Two of these go into each valve, so plan for 600 a year. Each pin carries a track roller on the outside of a steel arm.

From the arm's outer face: the arm is 9 mm thick with an 11 mm hole, and a bellows moves 1 mm beyond its inner face. The roller has no inner ring; its needles run directly on the pin. It is 12 mm in bore, 24 mm outside and 9.8 mm wide, and its outer ring must be kept from running off. A groove's floor lies 12.5 mm out.

The load is up to 3.8 kN across the pin at mid-roller, at every closing, while the roller turns through a short travel. The pin must stay put without access from inside. Surroundings: dry air, light grease, below 50 °C.

Needles running on the pin call for a hard, ground journal, so it is turned from 100Cr6, hardened and ground.

- The journal is 12 mm in diameter and 10.3 mm long, which gives the 9.8 mm roller 0.5 mm of float.
- A head 20 mm in diameter and 1.5 mm thick keeps the roller's outer ring on. The pin ends 11.8 mm out, 0.7 mm short of the groove's floor.
- The shank is 11.03 mm in diameter and presses into the 11 mm hole up to the journal's shoulder, so nothing is needed inside. At 8.5 mm long it ends 0.5 mm within the arm, away from the bellows. A 0.5 mm chamfer starts it.
- A relief 1 mm wide under the head lets the grinding wheel run out.

At the shoulder the shank bends under 3,800 x 5.15 / 132 = 148 MPa.

The part in CadQuery (millimetres):

```python
"""Pivot pin. Its shoulder lies on z = 0."""

import cadquery as cq

PIN_D, PIN_L, PIN_HEAD, PIN_RELIEF = 12, 10.3, (20, 1.5), (11.6, 1)  # the head guides the roller's outer ring
PIN_HOLE, PIN_PRESS, PIN_SEAT = 11, 0.03, 8.5  # pressed in to its shoulder

pin = (
    cq.Workplane("XY", origin=(0, 0, -PIN_SEAT))
    .circle((PIN_HOLE + PIN_PRESS) / 2)
    .extrude(PIN_SEAT)
    .faces("<Z")
    .edges()
    .chamfer(0.5)
    .faces(">Z")
    .workplane()
    .circle(PIN_D / 2)
    .extrude(PIN_L - PIN_RELIEF[1])
    .faces(">Z")
    .workplane()
    .circle(PIN_RELIEF[0] / 2)
    .extrude(PIN_RELIEF[1])
    .faces(">Z")
    .workplane()
    .circle(PIN_HEAD[0] / 2)
    .extrude(PIN_HEAD[1])
)

result = pin
```
